One gear is missing in the train that tilts a sewer camera. It turns on a fixed pin in a narrow, greased, dry pocket, and the whole pocket rolls with the camera head.

Measured from the pin's axis, and upward from the pocket's floor:

- Driven gear: module 0.8, 36 teeth, 32.8 mm to one side.
- Driving pinion: module 0.8, 17 teeth, 25.2 mm to the opposite side.
- Both have teeth from 0.5 to 4.5 up.
- Pin: 4 mm.
- Pocket: 39.4 wide, with the pin in its middle. A cover closes it 7.7 up.
- A flat sensor lead is bonded under the cover, from 5.9 up, and passes 8 mm from the pin's axis. The teeth must never rub on it, in any attitude.
- Load: up to 1 N m at the driven gear, at under 10 rpm.
- Need: 150 a year.

The two centre distances leave no choice of teeth: 0.8 x (36 + N) / 2 = 32.8 gives 46, and the pinion's side agrees. The gear is then 38.4 across and clears the pocket's walls by 0.5 mm.

At 1 N m the teeth carry 1 / 0.0144 = 69 N, and the pin twice that. This is light and slow, so free-cutting brass runs straight on the steel pin, without a bush. The blank is turned and reamed, then hobbed.

The face is 4 mm, like its mates. What keeps it in place is a hub, 10 across and 7.3 long, that stands 0.4 below the teeth and 2.9 above them. It has 0.4 of float between floor and cover. Whichever way the head rolls, only the hub touches, and the teeth stay at least 1 mm below the lead. At 5 mm radius the hub also clears the lead's path round it.

CAD program (FreeCAD, mm):

```python
"""Tilt idler."""

import FreeCAD as App
import Part
from FreeCAD import Vector
from math import acos, cos, pi, radians, sin, tan

UP = Vector(0, 0, 1)
SLIP = 0.03
FINE = 0.8
TILT_IDLER_TEETH = 46
FINE_W = 4
FORK_FLAT = 38
FORK_POCKET_X = 32.5
TRUNNION_IN = 20.5


def turned(*points):
    """A solid turned about z from a half section through (diameter, z) corners."""
    corners = [Vector(d / 2, 0, z) for d, z in points]
    section = Part.Face(Part.makePolygon(corners + corners[:1]))
    return section.revolve(Vector(0, 0, 0), UP, 360)


def rod(d, start, end):
    """A cylinder along z."""
    return Part.makeCylinder(d / 2, end - start, Vector(0, 0, start))


def bore(d, start, end, lead):
    """A through bore along z, with a lead-in at both ends."""
    return turned((0, start), (d + 2 * lead, start), (d, start + lead), (d, end - lead), (d + 2 * lead, end), (0, end))


def flank(module, teeth, backlash):
    """(radius, half angle of the tooth) at the root, and at three points of the 20 degree involute."""
    pitch = module * teeth / 2
    base, root, tip = pitch * cos(radians(20)), pitch - 1.25 * module, pitch + module
    involute = lambda r: tan(acos(base / r)) - acos(base / r)
    half = lambda r: (pi * module / 2 - backlash) / 2 / pitch + involute(pitch) - involute(max(r, base))
    start = max(base, root)
    return [(r, half(r)) for r in (root, start, (start + tip) / 2, tip)]


def toothed(module, teeth, backlash):
    """A gear's outline, with a tooth on +x."""
    root, *curve = flank(module, teeth, backlash)
    edges, step = [], 2 * pi / teeth
    for k in range(teeth):
        at = lambda r, a: Vector(r * cos(k * step + a), r * sin(k * step + a), 0)
        rising = [at(r, -a) for r, a in curve]
        falling = [at(r, a) for r, a in reversed(curve)]
        if curve[0][0] > root[0]:
            edges.append(Part.makeLine(at(root[0], -root[1]), rising[0]))
        edges.append(Part.Arc(*rising).toShape())
        edges.append(Part.Arc(rising[-1], at(curve[2][0], 0), falling[0]).toShape())
        edges.append(Part.Arc(*falling).toShape())
        if curve[0][0] > root[0]:
            edges.append(Part.makeLine(falling[-1], at(root[0], root[1])))
        edges.append(Part.Arc(*[at(root[0], a) for a in (root[1], step / 2, step - root[1])]).toShape())
    return Part.Face(Part.Wire(edges))


FINE_BACKLASH = 0.08
CHEEK_RECESS = 2.2  # for sensor and leads
TILT_GEAR_AT = FORK_POCKET_X - TRUNNION_IN + 0.5
TILT_IDLER_BORE = 4 + SLIP
TILT_IDLER_HUB, TILT_IDLER_FOOT, TILT_IDLER_PLAY = 10, 0.4, 0.3
TILT_IDLER_END = FORK_FLAT + CHEEK_RECESS - TILT_IDLER_PLAY - TRUNNION_IN - TILT_GEAR_AT


def make_tilt_idler():
    """Its hub runs between the pocket's floor and the cover, and keeps the teeth off both. Origin on the pin's axis, in the teeth's lower face, 0.5 above the floor."""
    gear = toothed(FINE, TILT_IDLER_TEETH, FINE_BACKLASH).extrude(UP * FINE_W)
    gear = gear.fuse(rod(TILT_IDLER_HUB, -TILT_IDLER_FOOT, TILT_IDLER_END)).removeSplitter()
    return gear.cut(bore(TILT_IDLER_BORE, -TILT_IDLER_FOOT, TILT_IDLER_END, 0.3))


result = make_tilt_idler()
Part.show(result)
```
